The head of a furry robot puppy lifts and turns above its body, and opens a gap in which a child's finger could be caught. This part closes the gap and is seen there, so it must pass for fur.

Heights are from the floor, radii from the neck's centre line.

- Below: a fixed round collar of radius 34.5, from 148 up, with a bead of radius 36 that ends at 157.
- Above: a ring on the head, radius 33, from 192 up to three lugs at 199.2, with a bead of radius 34.5 at its lower end.
- Inside, with the head level: mechanism and cable fill a radius of 32.
- Outside: the body's fur collar stands round the sleeve up to 185. Its inner radius is about 39 at 175 and 37.4 at its top. Round that, the head's fur has an opening of 90 mm diameter.
- Motion: turn 45° each way; nod 25° up and 20° down about a cross axis at 160; tilt 20° each way about a lengthwise axis at 182. The drives can spare about 0.2 N m for it.
- Needed: 30,000 a year.

A gap that twists, opens and leans at once wants cloth, not a hard cover. I use stretch cloth 1.5 mm thick, with short pile outside and a smooth inner face that slides over cables.

Raising the head by 25° lengthens the front of the sleeve by about 15 mm. Tilt adds some 11 mm at the side, and a full turn about 9 mm. A plain tube would have to stretch by over 40% for the nod alone, and pull hard on the servos. Three pleats between radii of 32.5 and 37.3 mm store about 20 mm, so the cloth itself stretches only when the motions add up. With the head level, the inner folds stay clear of the 32 mm inside, and the outer ones, at 38.8 mm with the cloth, just fit within the body's fur collar.

Both hems are plain cylinders that lie on the collar and on the ring beyond their beads, so a tie round each can't slip off. The sleeve is a flat strip, sewn into a tube, pleated with steam on a former and trimmed at the hems. Pull on the drives is to be measured.

The model, in CadQuery:

```python
"""Neck guard. A pleated sleeve of stretch cloth, with short white pile outside and smooth nylon inside. It keeps fingers and fur out of the joints, and is the fur that shows where the head lifts off the collar."""

import cadquery as cq

THROAT_Z = 148
THROAT_R = 34.5
RING_Z = 192
RING_R = 33
HEM_Z = 199.2
BEAD, GROOVE_HIGH = 1.5, 6.5
GUARD_T, PLEATS, PLEAT_R = 1.5, 3, (32.5, 37.3)
PLAY = 0.2


def bead_outline(r, z):
    """r, z of the bead that keeps a tie on a collar of radius r, from its groove's end upward."""
    return [(r, z), (r + BEAD, z + 1), (r + BEAD, z + 1 + BEAD)]


def guard_section(out=0):
    """What the guard encloses: the torso's collar, the pleats, and the head's ring; out gives its outside."""
    (valley, crest), bead, bottom = PLEAT_R, THROAT_Z + GROOVE_HIGH, THROAT_Z + 1
    start, mitre = bead + 1 + BEAD + 2 * PLAY, out / 2
    folds = [
        (r + out, start + (4 * k + up) * GUARD_T + (-out if up else out))
        for k in range(PLEATS)
        for r, up in ((crest if k else THROAT_R + BEAD, 0), (valley, 0), (valley, 3), (crest, 3))
    ]
    low = [(r + out, z - mitre) for r, z in bead_outline(THROAT_R, bead)[:2]]
    high = [
        (RING_R + BEAD + out, RING_Z),
        (RING_R + BEAD + out, RING_Z + BEAD + mitre),
        (RING_R + out, RING_Z + BEAD + 1 + mitre),
        (RING_R + out, HEM_Z),
    ]
    section = cq.Sketch().polygon([
        (0, bottom), (THROAT_R + out, bottom), *low, *folds,
        (crest + out, start + 4 * PLEATS * GUARD_T), *high, (0, HEM_Z), (0, bottom),
    ])
    for r, z in folds:
        radius = 1.4 * GUARD_T - out if r == valley + out else 0.4 * GUARD_T + out
        section = section.vertices(cq.selectors.NearestToPointSelector((r, z, 0))).fillet(radius).reset()
    return section


def revolved(section):
    """The section turned about the neck's axis."""
    return cq.Workplane("XZ").placeSketch(section).revolve(360, (0, 0, 0), (0, 1, 0))


guard = revolved(guard_section(GUARD_T)).cut(revolved(guard_section()))

result = guard
```
